A table with an anodised aluminium dovetail slides left and right through a zinc body, and something must take up the play on its front flank as it wears. The flank leans at 60 degrees, and the gap beside it is 2.25 mm wide, 9.2 mm high along the slope and about 65.5 mm long, with an acute corner at its foot. Three M3 set screws come through the body square to the flank, 26 mm apart and 3.5 mm up the slope from that corner. Cutting pushes the table forward with up to 50 N, and the part must not travel with it. It runs in grease; 2,000 are needed a year.

A loose strip behind the flank, pressed by the three screws, closes the gap evenly. Brass runs well on anodised aluminium, and drawn flat of 6 x 2 mm already has the thickness, so the strip is only sawn and recessed. It leaves 0.25 mm behind it for adjustment.

The 50 N becomes 50 / sin 60° = 58 N square to the flank. Over about 65 x 5 mm that is 0.2 MPa, so wear should be slow. The 0.5 mm round edges let the strip sit down in the acute corner.

Each screw tip enters a recess 3.2 mm wide and 0.6 mm deep, which keeps the strip from sliding out and leaves 1.4 mm of brass under the tip. The recesses are 0.7 mm below the strip's middle, on the screws' line. The ends are bevelled by 20 degrees toward the back, to lead the strip in.

The model, in FreeCAD:

```python
"""X gib: the strip on the table's front flank, drawn lying flat.

X runs along the strip, Y up the slope and Z out of its back, toward the screws. The origin is the middle of
the back, 4.2 mm up the slope from the acute corner. The saddle is the zinc body; "y" values belong to another strip.
"""

import math
import FreeCAD as App
import Part
from FreeCAD import Vector

FLANK = 60
DOVE_H = 8
JAW_GAP = 0.5  # the saddle's foot stands this far above the flange under it
FLANGE_T = 4
TABLE_TOP = 43
TABLE_T = 11
TABLE_UNDER = TABLE_TOP - TABLE_T
SLIDE_Z = TABLE_UNDER - DOVE_H
SADDLE_W = 68
SADDLE_FOOT = FLANGE_T + JAW_GAP
SADDLE_DRAFT = 3
GIB_T, GIB_R, GIB_BEVEL = 2, 0.5, 20  # drawn flat with round edges; its bevelled ends lead it in, and lie flush with the saddle
GIB_W = {"y": 8, "x": 6}  # width of the drawn flat; "x" is this strip
GIB_SEAT_D, GIB_SEAT = 3.2, 0.6  # recesses for the screw tips
GIB_PITCH, GIB_OFFSET = {"y": 29.5, "x": 26}, {"y": 0.8, "x": 0.7}  # the screws bear off the gib's middle, toward the guide's corner
TAN_DRAFT = math.tan(math.radians(SADDLE_DRAFT))
X_GIB_L = SADDLE_W - 2 * (SLIDE_Z + DOVE_H / 2 - SADDLE_FOOT) * TAN_DRAFT
Y_GIB_SLANT = 90 - FLANK + SADDLE_DRAFT  # for the "y" strip only, whose screws don't stand square to it


def gib_seats(axis):
    """Where the three screw tips bear in a gib, with Z along the screws."""
    slant = Y_GIB_SLANT if axis == "y" else 0
    return [
        App.Placement(Vector(k * GIB_PITCH[axis], -GIB_OFFSET[axis], -GIB_SEAT), App.Rotation(Vector(1, 0, 0), slant))
        for k in (-1, 0, 1)
    ]


length = X_GIB_L
axis = "x"

# side view with the bevelled ends, extruded across the strip
y = -GIB_W[axis] / 2
bevel = GIB_T * math.tan(math.radians(GIB_BEVEL))
profile = Part.makePolygon([
    Vector(-length / 2, y, -GIB_T),
    Vector(length / 2, y, -GIB_T),
    Vector(length / 2 - bevel, y, 0),
    Vector(-length / 2 + bevel, y, 0),
    Vector(-length / 2, y, -GIB_T),
])
strip = Part.Face(profile).extrude(Vector(0, GIB_W[axis], 0))

# round the four long edges
strip = strip.makeFillet(GIB_R, [e for e in strip.Edges if e.Length > length / 2])

for seat in gib_seats(axis):
    recess = Part.makeCylinder(GIB_SEAT_D / 2, 2 * GIB_T)
    recess.Placement = seat
    strip = strip.cut(recess)

result = strip
Part.show(result)
```
